Please draw the fork that carries a 15 g camera between the roll and pitch motors of a small gimbal. Origin on the pitch axis where the roll axis crosses; z along the pitch axis to the left, x aft, y up.

Camera: from z -12.7 to 9.7, sweeping a 13 mm radius. It tilts 100° down and 70° up, and must stop there: a 1.5 mm pin, 5 mm ahead of the axis when the camera is level, stands out of its left side to z 11.3.

Roll motor: front face at x 22.6, two M1.6 screws at z ±5.3, a 6 mm centring spigot 1 mm long, hollow.

Pitch motor, left: flange face at z 15, 1.7 mm screws at x 9.6, y 3.4 and -2.6; its rotor, 13.2 mm across, reaches in to z 11.6, and a 3 mm shaft goes on to the camera.

Right: a 5 x 8 x 2.5 bearing, inner face at z -13.9.

A 1.2 mm lead runs from each end to the roll motor's hollow shaft, out of sight. Separate caps, taped on, close both ends of the fork. Peak torque is 8 mN·m. 60,000 yearly.

Loads are tiny; alignment and hidden wiring decide the shape. I make the fork in one piece of PC-ABS, injection moulded, so motor seat and bearing seat come from one mould.

The inner faces are at z 10.1 and -13.1, which leaves 0.4 mm beside the camera. The crossbar starts at x 14, about 1 mm behind its sweep. The left end is 7.1 mm thick for the motor, the right one 4.8 mm for the bearing.

Both ends are pockets open outward, which the caps cover, and the crossbar is a channel open toward the camera, which hides it. The walls are about 1.2 mm thick. Square openings join the pockets to the channel, so the leads run inside to the 6.05 mm hole that centres the roll motor.

The pin runs in a curved slot 1.8 mm wide, whose ends stop the camera. The bearing sits in an 8.04 mm bore, with room for glue, inside a 10.4 mm boss.

The mould opens along the pitch axis, and a slide from the front forms the gap and the crossbar's hollow.

The part in CadQuery (millimetres):

```python
"""Yoke."""

import math
import cadquery as cq

WALL = 1.2
DRAFT = 0.75
PILOT = 1.35
LEAD_IN = 0.3
YOKE_BAR, YOKE_BACK = 14, 22.6
YOKE = [(-8.6, -8.5, 8.4), (3.4, -8.5, 8), (7.5, -6.8, 5), (YOKE_BACK, -6.8, 1.5), (YOKE_BACK, 7.8, 1.5), (7.5, 7.8, 5), (3.4, 8.5, 8), (-8.6, 8.5, 8.4)]
YOKE_LEFT, YOKE_RIGHT = (10.1, 17.2), (-13.1, -17.9)  # inner and outer face of each end
YOKE_SLOTS = (-8.5, -5.5, 2.5, 5.5)
PITCH_FLANGE = 15
PITCH_SCREWS = [(9.6, 3.4), (9.6, -2.6)]
STOP_R = 5
STOP_D = 1.5
PITCH_RANGE = (-70, 100)
ROLL_PCD = 10.6
BEARING_X = -13.9
BEARING_D = 8
BEARING_W = 2.5
GLUE_PLAY = 0.04


def slope(degrees):
    return math.tan(math.radians(degrees))


def outline(corners, inset=0.0, z=0.0, at="XY"):
    """A closed outline through counterclockwise corners (x, y) or (x, y, radius), set in by inset."""
    spots = [cq.Vector(c[0], c[1], 0) for c in corners]
    count = len(spots)
    bends = []
    for i, corner in enumerate(corners):
        come = (spots[i] - spots[i - 1]).normalized()
        go = (spots[(i + 1) % count] - spots[i]).normalized()
        n0, n1 = (cq.Vector(-v.y, v.x, 0) for v in (come, go))
        tip = spots[i] + (n0 + n1) * (inset / (1 + n0.dot(n1)))
        if len(corner) < 3 or not corner[2]:
            bends.append([tip])
            continue
        convex = math.copysign(1, come.cross(go).z)
        radius = max(corner[2] - convex * inset, 0.2)
        centre = tip + (n0 + n1) * (convex * radius / (1 + n0.dot(n1)))
        bends.append([centre - n * (convex * radius) for n in (n0, (n0 + n1).normalized(), n1)])
    path = cq.Workplane(at).workplane(offset=z).moveTo(bends[0][0].x, bends[0][0].y)
    for i, bend in enumerate(bends):
        if i:
            path = path.lineTo(bend[0].x, bend[0].y)
        if len(bend) == 3:
            path = path.threePointArc(bend[1], bend[2])
    return path.close().val()


def tiers(corners, levels, at="XY"):
    """A solid through one outline at several levels (height, inset)."""
    wires = [outline(corners, inset, z, at) for z, inset in levels]
    return cq.Workplane(obj=cq.Solid.makeLoft(wires, True))


def prism(corners, z0, z1, draft=DRAFT, inset=0.0, at="XY"):
    """The outline at z0, drawn in by the draft on its way to z1."""
    return tiers(corners, [(z0, inset), (z1, inset + abs(z1 - z0) * slope(draft))], at)


def post(x, y, d, z0, z1, draft=DRAFT):
    """A round boss or hole of diameter d at z0, drawn in by the draft on its way to z1."""
    high = abs(z1 - z0)
    way = cq.Vector(0, 0, math.copysign(1, z1 - z0))
    return cq.Workplane(obj=cq.Solid.makeCone(d / 2, d / 2 - high * slope(draft), high, cq.Vector(x, y, z0), way))


def lead_in(x, y, d, z, way):
    """The chamfer at the mouth of a bore, which runs from z along way."""
    return post(x, y, d + 2 * LEAD_IN + 0.02, z - way * 0.01, z + way * (LEAD_IN + 0.1), 45)


def bore(points, d, z0, z1):
    return cq.Workplane("XY", origin=(0, 0, z0)).pushPoints(points).circle(d / 2).extrude(z1 - z0)


def rect(x0, x1, y0, y1, r=0):
    return [(x0, y0, r), (x1, y0, r), (x1, y1, r), (x0, y1, r)]


def polar(r, degrees):
    return r * math.cos(math.radians(degrees)), r * math.sin(math.radians(degrees))


lean = slope(0.55)
yoke = tiers(YOKE, [(YOKE_RIGHT[1], -YOKE_RIGHT[1] * lean), (0, 0), (YOKE_LEFT[1], YOKE_LEFT[1] * lean)])

# All that is open toward the camera
left, right = YOKE_LEFT[0], YOKE_RIGHT[0]
back = YOKE_BACK - WALL
slots = (
    cq.Workplane("YZ", origin=(YOKE_BAR - 1, 0, 0))
    .pushPoints([(8, z) for z in YOKE_SLOTS])
    .rect(6, 1.2)
    .extrude(3.6)
)
roll_axle = cq.Workplane("YZ", origin=(back - 1, 0, 0)).circle(6.05 / 2).extrude(WALL + 1.2)
roll_screws = (
    cq.Workplane("YZ", origin=(back - 1, 0, 0))
    .pushPoints([(0, ROLL_PCD / 2), (0, -ROLL_PCD / 2)])
    .circle(1.8 / 2)
    .extrude(WALL + 1.2)
)
yoke = (
    yoke.cut(prism(rect(-12, 12, right, left), YOKE_BAR, -12, -0.55, at="YZ"))
    .cut(prism(rect(-5.5, 6.5, right + 0.1, left - 0.1, 1), back, YOKE_BAR - 1, -0.55, at="YZ"))
    .cut(slots)
    .cut(roll_axle)
    .cut(roll_screws)
)

# Pockets and wire ways
for s, (inner, outer) in ((1, YOKE_LEFT), (-1, YOKE_RIGHT)):
    yoke = yoke.cut(prism(YOKE, outer + s, inner + s * (WALL + 0.1), 0.6, WALL + 0.1))
    wire_way = cq.Workplane("XY", origin=(YOKE_BAR + 3.5, 0, inner + s * 0.5)).box(4, 4, 3).edges("|Z").fillet(1)
    yoke = yoke.cut(wire_way)

# Seats
for x, y in PITCH_SCREWS:
    yoke = yoke.union(post(x, y, 3.4, PITCH_FLANGE, YOKE_LEFT[0] + 0.6, -DRAFT))
yoke = yoke.cut(bore(PITCH_SCREWS, PILOT, PITCH_FLANGE + 1, YOKE_LEFT[0] - 0.5))
yoke = yoke.cut(bore([(0, 0)], 4, YOKE_LEFT[0] - 1, YOKE_LEFT[0] + 2))

play = 0.15
first, last = (180 + end - math.copysign(math.degrees(play / STOP_R), end) for end in PITCH_RANGE)
middle = (first + last) / 2
r_in, r_out = STOP_R - STOP_D / 2 - play, STOP_R + STOP_D / 2 + play
stop_slot = (
    cq.Workplane("XY", origin=(0, 0, YOKE_LEFT[0] - 1))
    .moveTo(*polar(r_out, first))
    .threePointArc(polar(r_out, middle), polar(r_out, last))
    .tangentArcPoint(polar(r_in, last), relative=False)
    .threePointArc(polar(r_in, middle), polar(r_in, first))
    .tangentArcPoint(polar(r_out, first), relative=False)
    .close()
    .extrude(3)
)
yoke = yoke.cut(stop_slot)

yoke = (
    yoke.union(post(0, 0, BEARING_D + 2 * WALL, BEARING_X - BEARING_W, YOKE_RIGHT[0] - 0.6, -DRAFT))
    .cut(bore([(0, 0)], BEARING_D + GLUE_PLAY, BEARING_X, BEARING_X - 4))
    .cut(lead_in(0, 0, BEARING_D, BEARING_X - BEARING_W, 1))
    .cut(bore([(0, 0)], BEARING_D - 1, YOKE_RIGHT[0] + 1, BEARING_X - 1))
)

result = yoke
```
